This part closes the end of a conveyor drum in a food plant and turns with it. Measure inward from the drum's outer face.

- Shell: 115 mm outside, 107 mm bore, ending at 3.5 mm. A rubber ring, 109 x 114 x 1 mm, must be squeezed to 0.8 mm against that end.
- End housing: male M60 x 1.5 from 7.5 to 14.5 mm. Two oil plug heads reach out to 13 mm, at radii of 38 to 52 mm.
- Standing sleeve through the middle: 35 mm.
- PTFE water lip: 44.9 mm body with a 45.8 mm barb between 2.9 and 4 mm, sealed by a 42 x 1.5 O-ring. It must go in and out from outside, with the cover in place.

Foam and 80 bar jets come daily, so no screw heads, crevices or coating may face the wash. Tightening torque is 50 Nm. We need 3,000 a year.

Nothing may stand in the wash, so the cover itself is the nut: an M60 x 1.5 thread in its boss, with 5 mm engaged. It is turned from 304, milled and passivated, which needs no coating.

A step of 109 mm diameter lands on the shell's end. The rim outside it stands 0.8 mm back, so the 1 mm ring is squeezed by 20% once the step has landed. A 106.8 mm spigot enters the shell with 0.1 mm a side.

The key needs a grip, so four notches 6 mm wide reach out to 44 mm diameter in the floor of the lip's seat. The fitted lip hides them. That seat is a 45 mm bore with a 46 mm groove behind it for the barb.

The boss is 67 mm across. It leaves 3.2 mm of wall round the thread relief and 4.5 mm to the oil plugs' heads. The relief, 2.5 mm long, lets the threading tool run out.

CAD program (build123d, mm):

```python
"""Cover."""

from build123d import *

DRUM_D = 115
COVER_PROUD = 3.5
SEAT_D = 107
GASKET_GAP = 0.8
LIP_D = 45
LIP_SEAT = 4
BARB_AT = 2.9
LIP_BARB = 0.4
NOTCH_BORE, NOTCH_D, NOTCH_W = 36, 44, 6  # under the lip: four notches for a tube key, 50 Nm
HUB_THREAD = 60
COVER_WEB, COVER_FLOOR, COVER_BOSS, STOP_D = 5.5, 7, 15, 109  # the cover stops on the shell's end, inside the rim seal


class R(float):
    """A corner that is rounded; a plain number is a chamfer."""


def section(points):
    """Half section of a round piece, from corners (diameter, z) or (diameter, z, chamfer)."""
    with BuildSketch() as half:
        Polygon(*[(p[0] / 2, p[1]) for p in points], align=None)
        for d, z, size in [p for p in points if len(p) == 3]:
            (fillet if isinstance(size, R) else chamfer)(half.vertices().sort_by_distance((d / 2, z))[0], size)
    return Plane.XZ * half.face()


COVER_RIM, COVER_SPIGOT, COVER_BOSS_D = COVER_PROUD - GASKET_GAP, SEAT_D - 0.2, HUB_THREAD + 7
COVER_RELIEF, BARB_D = COVER_FLOOR + 2.5, LIP_D + 2 * LIP_BARB
COVER = [(LIP_D, 0, 0.3), (DRUM_D, 0, R(1.5)), (DRUM_D, COVER_RIM), (STOP_D, COVER_RIM), (STOP_D, COVER_PROUD), (COVER_SPIGOT, COVER_PROUD),
         (COVER_SPIGOT, COVER_WEB, 0.5), (COVER_BOSS_D, COVER_WEB, R(1)), (COVER_BOSS_D, COVER_BOSS, 0.5), (HUB_THREAD, COVER_BOSS),
         (HUB_THREAD, COVER_RELIEF), (HUB_THREAD + 0.6, COVER_RELIEF), (HUB_THREAD + 0.6, COVER_FLOOR), (NOTCH_BORE, COVER_FLOOR),
         (NOTCH_BORE, LIP_SEAT), (BARB_D + 0.2, LIP_SEAT), (BARB_D + 0.2, BARB_AT), (LIP_D, BARB_AT)]

with BuildPart() as cover:
    revolve(section(COVER), Axis.Z)
    with BuildSketch():
        SlotOverall(NOTCH_D, NOTCH_W)
        SlotOverall(NOTCH_D, NOTCH_W, rotation=90)
    extrude(amount=COVER_FLOOR, mode=Mode.SUBTRACT)

result = cover.part
```
